Keep dust and drips out between a hinged steel lid and its box; one per box, 4,000 a year.

The box is 318 x 182 mm outside. Along the sides its rim is just the edge of 1 mm sheet. At both ends it is a flange that starts 3 mm in from the box's end with a bend of 3 mm outer radius, and is flat from there on. The flange stops 3 mm short of each side, and sealer fills these corners. The lid's underside lies 3.5 mm above the rim when locked, and its side skirts are 184 mm apart inside. Its end skirts stand clear of the box's ends, by 4 mm at the front and 2 mm at the rear.

On the front flange a keyhole for the lock begins 12 mm in from the box's end. Under the lid hangs a window frame that reaches 83.5 mm to either side of the centre line. A single small quarter-turn latch pulls the front down, two pivots hold the rear, and together they should see no more than about 150 N. The lid is opened every time the box is moved.

The sides decide the material: a 1 mm sheet edge has to sink in and seal, and one small latch can't pull hard. Soft EPDM foam does both. At 5 mm thick it is squeezed to 3.5 mm, by 30%. Even if its whole face of about 8,600 mm² pressed at 15 kPa, the force would be 130 N.

I make it a single frame, so there are no butt joints at the corners to leak. Outside it is 318 x 183.5 mm, which just drops between the side skirts and centres itself across the lid. Lengthwise it has 6 mm of play, and pushed right forward it would keep only 1 mm on the flat of the front flange. So a 4 mm spacer against the front skirt sets its place while it is stuck on. The side strips are 7.75 mm wide. They reach 0.75 mm beyond the sheet edge and end 0.5 mm from the window frame. The end strips are 11 mm wide: 5 mm lies on the flat of the flange, and 1 mm stays free before the keyhole.

It sticks to the lid, where it is out of the way during wiring. A steel-rule die cuts it in one stroke.

The part in CadQuery (millimetres):

```python
"""Lid gasket, unsqueezed, in its place on the shut lid.

x = 0 is 37 mm in from the box's front end, y = 0 its centre line and z = 0 the underside of its floor.
The rim is at z = 91.5 and the lid's underside at z = 95.
"""

import cadquery as cq

SHEET = 1
BODY_X = (-37, 281)
BODY_Y = 91
LID_Z = 96
CEILING = LID_Z - SHEET
LID_GASKET_T = 5

length, middle = BODY_X[1] - BODY_X[0], (sum(BODY_X) / 2, 0)

window = (
    cq.Workplane("XY", origin=(*middle, CEILING - LID_GASKET_T))
    .rect(length - 22, 2 * BODY_Y - 14)
    .extrude(LID_GASKET_T)
    .edges("|Z")
    .fillet(2)
)

result = (
    cq.Workplane("XY", origin=(*middle, CEILING - LID_GASKET_T))
    .rect(length, 2 * BODY_Y + 1.5)
    .extrude(LID_GASKET_T)
    .edges("|Z")
    .fillet(1)
    .cut(window)
)
```
